Design the large wheel of a first belt stage for a bench-top robot arm. The datum is the outer face of the side plate it runs beside.

The wheel mounts on a shaft flange of 26 mm whose face stands 10 mm out, with a 9.98 mm pilot 3.5 long and four M4 threads on an 18 mm circle. Its belt is GT3, 3 mm pitch, 13 wide, centred 8 mm out. The ratio needs 84 teeth.

Under the wheel, a round housing stands 4.5 mm out and reaches 19 mm from the shaft's axis. Two M4 cap screws with 9 mm washers clamp it, at 22.5 and 27.5 mm from the axis on opposite sides, with heads 4.8 mm out. A hex key must reach both with the wheel fitted.

A cover leaves 18 mm outside the plate. Torque is 10 N m at most. Quantity: 2,000 a year.

The belt has to run where the housing and its screws already stand, so the wheel becomes a cup. Its toothed rim spans 1 to 15 mm from the plate, one more than the belt's width. Inside is a hollow of 66 mm that passes the outer washer by 1 mm.

The web is 3.8 thick and bolts to the shaft's flange. Eight windows of 14 mm on a 50 mm circle let the hex key through. Each spans radii from 18 to 32, so it uncovers either screw, and opposite windows line up with both screws at once. About 5 mm of web remains between them.

I turn it from 6061 bar that already has its 84 teeth, then mill the holes. That saves cutting teeth. About 5.6 mm of rim is left under the grooves. The outer face is recessed 1.2 mm inside the rim.

The part in CadQuery (millimetres):

```python
"""Cup pulley. Its rim reaches over the housing and its screws; the hex key gets at those through its windows.

z runs outward from the side plate's inner face; the plate is 8 thick, so the brief's datum is z = 8.
"""

import math
import cadquery as cq

CLEARANCE = {3: 3.4, 4: 4.5, 5: 5.5, 8: 9}
CUP_PULLEY = (3, 84)
GT = {3: (0.38, 1.14, 0.85, 0.25, 2.3, 1.26), 5: (0.57, 1.93, 1.44, 0.42, 3.9, 1.88)}  # pitch line above the tips; a groove's depth, floor radius, tip radius and mouth; the belt's back
ARM_FIRST_BAND = (9, 23)
OUTSET = 4.5
CARTRIDGE_EARS = 25
COUNTER_FLANGE, COUNTER_PCD, COUNTER_END, KEY_WINDOW, PULLEY_RECESS = (26, 13.5), 18, 17.3, 14, 66  # the flange is (diameter, face)


def polar(r, angle, at=(0, 0)):
    return at[0] + r * math.cos(math.radians(angle)), at[1] + r * math.sin(math.radians(angle))


def runs(circles):
    """The straight runs (start, end, heading) of a closed cord laid round the circles."""
    out = []
    for a, b in zip(circles, circles[1:] + circles[:1]):
        heading = math.degrees(math.atan2(b[1] - a[1], b[0] - a[0]) - math.asin((b[2] - a[2]) / math.dist(a[:2], b[:2])))
        out.append((polar(a[2], heading - 90, a), polar(b[2], heading - 90, b), heading))
    return out


def outline(circles):
    """The wire of a cord laid anticlockwise round the circles."""
    straight, edges = runs(circles), []
    for k, (start, end, heading) in enumerate(straight):
        following = straight[(k + 1) % len(straight)][0]
        edges.append(cq.Edge.makeLine(cq.Vector(*start), cq.Vector(*end)))
        edges.append(cq.Edge.makeTangentArc(cq.Vector(*end), cq.Vector(*polar(1, heading)), cq.Vector(*following)))
    return cq.Wire.assembleEdges(edges)


def tip_r(pulley):
    pitch, teeth = pulley
    return pitch * teeth / (2 * math.pi) - GT[pitch][0]


def toothed(pulley):
    """A pulley's section: each groove has a round floor, flanks that flare, and rounded tips."""
    (_, depth, floor, edge, mouth, _), tip, circles = GT[pulley[0]], tip_r(pulley), []
    half = math.degrees(mouth / 2 / (tip - edge))
    for k in range(pulley[1]):
        angle = 360 * (k + 0.5) / pulley[1]
        circles += [(*polar(tip - edge, angle - half), edge), (*polar(tip - depth + floor, angle), -floor), (*polar(tip - edge, angle + half), edge)]
    return outline(circles)


def level(z):
    return cq.Workplane("XY", origin=(0, 0, z))


(low, top), face, web = ARM_FIRST_BAND, COUNTER_FLANGE[1] + OUTSET, COUNTER_END + OUTSET

pulley = (
    cq.Workplane("XY")
    .newObject([toothed(CUP_PULLEY)])
    .toPending()
    .extrude(top - low)
    .translate((0, 0, low))
)

# recesses on both sides of the web
pulley = pulley.cut(level(web).circle(PULLEY_RECESS / 2).extrude(top - web))
pulley = pulley.cut(level(low).circle(PULLEY_RECESS / 2).extrude(face - low))

# bore, with a lead-in at the flange
pulley = pulley.cut(level(low).circle(10 / 2).extrude(top - low))
pulley = pulley.edges(
    cq.selectors.BoxSelector((-6, -6, face - 0.1), (6, 6, face + 0.1), boundingbox=True)
).chamfer(0.3)

# flange screws and key windows
pulley = pulley.cut(
    level(face).polarArray(COUNTER_PCD / 2, 45, 360, 4).circle(CLEARANCE[4] / 2).extrude(web - face)
)
pulley = pulley.cut(
    level(low).polarArray(CARTRIDGE_EARS, 0, 360, 8).circle(KEY_WINDOW / 2).extrude(web - low)
)

result = pulley
```
